Bearing housings for an overhung roller are bolted onto hollow steel beams. At each bolt, something must keep the beam from being squeezed flat.

- The beam is a 50 mm square tube with 3 mm walls.
- An M14 bolt passes straight down through it. The housing's foot lies on the beam's top face, with a 17 × 21 mm slot round the bolt; a lock nut, 21 mm across flats, bears from below without a washer.
- The bolt is tightened to 20 kN. In service the roller lifts each front bolt with about 0.5 kN.
- Both faces must stay flat, as the housing sits on one of them.
- Bolt positions can be up to 1 mm off after welding.
- It works outdoors, in wet leaves and vibration.
- Four per machine, 80 a year.

The bolt's 20 kN has to pass from face to face without going through the beam's thin walls. A short tube round the bolt does that. At 22 mm outside and 16 mm inside it has 179 mm² of section, so the clamping gives 112 MPa, about half the yield of S235. Only some 85 mm² of its top, counting the weld seam round it, lies outside the foot's slot, so the beam's face shares the pressure there.

The 16 mm bore leaves 1 mm all round the M14 bolt for welding errors. The 22 mm outside is just wider than the nut's flats, so the nut bears mainly on the bush and not on the beam's 3 mm wall.

It is 50 mm long, the beam's full height, so its ends lie flush with both faces. Square ends would fill the beam's 22 mm holes and leave the weld no groove: the seam would stand proud under the foot and the nut, and little of it would be left once ground flat. So the bush has a 1.5 mm chamfer round the outside of each end. It is welded in these chamfers and the seams are dressed flush, so that the housing's foot sits flat. The foot bears mostly on the upper seam, and the nut partly on the lower one, so both chamfers are filled all round. Round tube of this size can be bought, which leaves only sawing to length and chamfering.

The model, in CadQuery:

```python
"""Boom bush. Welded through a bearer, it bears the pull of a pillow block's bolt.

It is welded in its chamfers, and the seams are dressed flush.
"""

import cadquery as cq

HEAVY_WALL = 3
BOOM = 50
BOOM_BUSH = 22

bore = BOOM_BUSH - 2 * HEAVY_WALL
outside = BOOM_BUSH
length = BOOM

result = (
    cq.Workplane("XY")
    .circle(outside / 2)
    .extrude(length)
    .edges("%CIRCLE")
    .chamfer(1.5)
    .faces("<Z")
    .workplane(origin=(0, 0, 0))
    .hole(bore)
)
```
